- This part places twenty magnets on a rotor while their adhesive cures, and stays in the motor.
- Rotor core: 102 mm across. A lip at one end stops the first row.
- Magnets: two rows of ten, each magnet 22 mm long and 31° wide, 1.6 mm thick at its edges and 4.1 mm at its crown.
- The second row is turned 3° from the first, to cancel cogging.
- Both rows with this part between them take 45 mm along the axis.
- A band is wound over the magnets at 110.2 mm; nothing may press it outward.
- Non-magnetic and non-conducting; 100 °C in service, 3000 rpm.
- Yearly need: 20,000.

Two rows of 22 mm leave 1 mm between them, so the body is a ring 1 mm thick. From each face ten fingers run along the core, one in every gap between magnets. The ten on one face are turned 3° from those on the other, so a single part sets both pitch and offset without a fixture.

The gaps are 5° wide, about 4.45 mm at the core. The fingers are 4.36 mm at their roots, which leaves about 0.05 mm a side. They taper by 0.5° toward their tips, for the mould and for easy entry of the magnets. They reach 1.5 mm above the core, just under the magnets' edges. The ring's outside is 108 mm, 1.1 mm below the band.

PPS with 40 % glass stands the heat and is neither magnetic nor conducting. Fingers on both faces lie along the mould's opening, so it needs no slides.

CAD program (CadQuery, mm):

```python
"""Magnet spacer. A ring between the two rows of magnets, with a finger in each gap of either row: it sets their pitch and their skew"""

import math
import cadquery as cq

LINER_DRAFT = 0.5
POLES = 10
SKEW = 3
MAGNET_L = 22
MAGNET_ARC = 31
SPACER_T, SPACER_D, FINGER_T, SPACER_PLAY = 1, 108, 1.5, 0.05
CORE_D = 102


def slope(degrees):
    return math.tan(math.radians(degrees))


def make_ring(bore, outside, length):
    return cq.Workplane("XY").circle(outside / 2).circle(bore / 2).extrude(length)


r0, r1 = CORE_D / 2 + SPACER_PLAY, CORE_D / 2 + FINGER_T
half = (360 / POLES - MAGNET_ARC) / 2 - math.degrees(SPACER_PLAY / r0)

finger = (
    cq.Workplane("XY")
    .polyline([(r0, -r0 * slope(half)), (r1, -r1 * slope(half)), (r1, r1 * slope(half)), (r0, r0 * slope(half))])
    .close()
    .extrude(MAGNET_L, taper=LINER_DRAFT)
)
lower = finger.mirror("XY")
upper = finger.translate((0, 0, SPACER_T))

result = make_ring(2 * r0, SPACER_D, SPACER_T)
for tooth, turn in ((lower, 0), (upper, SKEW)):
    for i in range(POLES):
        angle = 180 / POLES + turn + i * 360 / POLES
        result = result.union(tooth.rotate((0, 0, 0), (0, 0, 1), angle))
```
